Between a load cell and a specimen grip sits one short link that carries the whole test pull. Lengths count forward from the cell's front seat.

- Cell: seat 32 mm across, M16 x 1.5 thread, 19 mm deep.
- Grip: its back face is at 34 mm. In it is a 16 mm H8 socket, 25 mm deep, with a level 8 mm cross pin 14 mm in from the back.
- A lock ring, M20 x 1.5, 7 mm long, sits on the link and is screwed against the grip's back to take out the pin's play.
- With the grip level, the cell's cable socket must point straight sideways. Cell threads start at any angle.
- Pull 2 kN, and 5 kN at the drive's limit. No tightening torque may pass through the cell.
- 40 a year; users change grips often.

The link is turned from 42CrMo4, with an M16 stud 16 mm long at the cell's end and a 15.94 mm pin, h8, at the grip's. The pin stops 1 mm short of the socket's floor, so the cross pin alone sets its place.

The weakest section is at the 8 mm cross hole. 78 mm² remain there, so 5 kN gives 64 MPa before the hole's notch effect. The strong steel covers that notch and the repeated pulls.

A 38 mm collar seats on the cell, then tapers to 25 mm. In front of it the M20 thread lets the lock ring run back from the grip. Flats 34 mm apart take a spanner that holds the link while the ring is tightened, so the cell sees no torque.

As the cell's thread starts anywhere, each link is screwed home in its own cell and marked. Flats and cross hole are then milled to that mark.

The model, in FreeCAD:

```python
"""Grip adapter. It is matched to its load cell: flats and pin hole are cut in line with the cell's socket, so that the plug points sideways when the grip is level.

The cell's seat lies on z = 0 and the grip toward -z, so lengths forward of the seat are negative here. CELL_AT and GRIP_AT count from the centre of the test rig."""

import math
import FreeCAD as App
import Part
from FreeCAD import Vector

FINE = 1.5  # pitch of all fine threads in the load train
RELIEF = 3
CELL_AT = 241
CELL_HUB = 3
CELL_THREAD = 16
ADAPTER_D, ADAPTER_BODY, ADAPTER_CONE, ADAPTER_NECK, ADAPTER_STUD, ADAPTER_FLATS = 38, 10, 9, 25, 16, 34
LOCK_THREAD = 20
GRIP_AT = 95
GRIP_L = 109
GRIP_SOCKET = 16
GRIP_SOCKET_L = 25
PIN = 8
PIN_Z = 14


def revolved(outline):
    """A solid of revolution about Z from (diameter, z) corners."""
    points = [Vector(d / 2, 0, z) for d, z in outline]
    face = Part.Face(Part.makePolygon(points + points[:1]))
    return face.revolve(Vector(0, 0, 0), Vector(0, 0, 1), 360)


def root(d, pitch=FINE):
    """The floor of a male thread's relief."""
    return round(d - 1.6 * pitch, 1)


def male_thread(d, shoulder, tip):
    """Corners of a fine male thread with its relief and chamfer, from the shoulder to the tip."""
    way = math.copysign(1, tip - shoulder)
    return [(root(d), shoulder), (root(d), shoulder + way * RELIEF), (d, shoulder + way * RELIEF), (d, tip - way), (d - 2, tip)]


GRIP_ADAPTER_AT, ADAPTER_PILOT = CELL_AT - CELL_HUB, GRIP_SOCKET - 0.06
GRIP_BACK_Z = GRIP_AT + GRIP_L - GRIP_ADAPTER_AT  # the grip's back, seen from the adapter's seat


def adapter_outline():
    neck, pilot, tip = -ADAPTER_BODY - ADAPTER_CONE, ADAPTER_PILOT, GRIP_BACK_Z - GRIP_SOCKET_L + 1
    return [(pilot - 2, tip), (pilot, tip + 1), (pilot, GRIP_BACK_Z + 0.5), *reversed(male_thread(LOCK_THREAD, neck, GRIP_BACK_Z + 0.5)), (ADAPTER_NECK, neck),
            (ADAPTER_D, -ADAPTER_BODY), (ADAPTER_D, -1), (ADAPTER_D - 2, 0), *male_thread(CELL_THREAD, 0, ADAPTER_STUD)]


outline = adapter_outline()
adapter = revolved([(0, outline[0][1]), *outline, (0, ADAPTER_STUD)])
for x in (-1, 1):
    middle = x * (ADAPTER_FLATS + ADAPTER_D) / 2
    corner = Vector(middle - ADAPTER_D / 2, -ADAPTER_D / 2, -ADAPTER_D)
    adapter = adapter.cut(Part.makeBox(ADAPTER_D, ADAPTER_D, 2 * ADAPTER_D, corner))
adapter = adapter.cut(Part.makeCylinder(PIN / 2, ADAPTER_D, Vector(-ADAPTER_D / 2, 0, GRIP_BACK_Z - PIN_Z), Vector(1, 0, 0)))

result = adapter
Part.show(result)
```
